Low-voltage stems pass through a 36 mm steel plate inside a transformer. This part insulates a stem from the plate on the hot, enclosed side, in still air.

Requirements, measured from the plate's inner face:

- The stem is M20 and live at up to 1,200 V; test voltage 5 kV.
- The plate's hole is 45. An insulating spigot of 44.8 diameter, fixed round the stem, stands 17.5 out of it; its cemented bore is 24.
- A 1.5 gasket, 78 across, lies between plate and part.
- At the far end a 60 mm washer on a gasket presses with 6 kN, which it takes from the outer edge of a disc spring 40 across.
- The stem's thread ends 84 from the plate, and must also take washer, spring, nut, a cable lug and its nut.
- Neighbouring stems stand 110 away.
- 1,200 are needed a year.

Porcelain stands the heat and is strong in compression. The washer also bends it, which is worked out below. The piece is turned, glazed and fired, and used as fired. Its gaps allow for that: 1 mm a side round the stem in a 22 bore, and 1.1 round the spigot in a 47 socket.

The socket is 19 deep and takes 16 of the spigot, so the two never touch end to end. The stem, which has the smaller gap, centres the piece to 1 mm. Leakage from the stem must also cross the spigot's end and come back 17.5 mm along its side to reach the plate.

Outside, the body is 80 across and 35 high, with a groove 11 wide down to 62. This gives about 57 mm of surface from washer to plate. The weakest ring lies between groove and socket: 6,000 N on 1,284 mm² is 4.7 MPa. The roof over the socket, 16 thick, bends as well, since the spring presses at a radius of 20 and the ring carries at 27.25. That makes 6,000 × 7.25 / 2π = 6,920 N mm per radian, and beside the bore a tension of 6,920 × 8 / (11 × 16³/12 × ln(31/11)) = 14 MPa. Porcelain bears about 50 in bending, so the roof holds.

The outer edges are rounded by 4 against chipping. Those of bore and socket would chip too if they were left sharp, so they have a radius of 1. So has the corner under the roof, where a crack could start.

The model, in build123d:

```python
"""LV inner porcelain. Its foot lies at z = 0, on the gasket and so 1.5 from the plate; z points away from the plate."""

from build123d import *

LV_HOLE = 45
LV_D = 80
LV_INNER_H = 35
LV_EDGE = 4
LV_BORE_EDGE = 1
LV_NECK_D = 62
LV_INNER_NECK_W = 11
LV_SOCKET = 19
CLEAR = {4: 4.5, 6: 6.6, 8: 9, 10: 11, 12: 13.5, 16: 17.5, 20: 21}
UP = (Align.CENTER, Align.CENTER, Align.MIN)


def lv_insulator(bore, height, neck):
    with BuildPart() as part:
        with BuildSketch(Plane.XZ) as section:
            with Locations((bore / 2, 0)):
                Rectangle((LV_D - bore) / 2, height, align=Align.MIN)
            with Locations((LV_NECK_D / 2, height / 2)):
                RectangleRounded(LV_D, neck, LV_EDGE, align=(Align.MIN, Align.CENTER), mode=Mode.SUBTRACT)
            fillet([v for v in section.vertices() if v.X > LV_D / 2 - 0.1], LV_EDGE)
        revolve(axis=Axis.Z)
    return part.part


# The insulating spigot reaches into the socket, which lengthens the way from stem to plate
with BuildPart() as part:
    add(lv_insulator(CLEAR[20] + 1, LV_INNER_H, LV_INNER_NECK_W))
    Cylinder(LV_HOLE / 2 + 1, LV_SOCKET, align=UP, mode=Mode.SUBTRACT)
    # Both ends of bore and socket: all other rings lie at the neck or beyond
    fillet([e for e in part.edges().filter_by(GeomType.CIRCLE) if CLEAR[20] / 2 < e.radius < LV_NECK_D / 2 - 0.1], LV_BORE_EDGE)

result = part.part
```
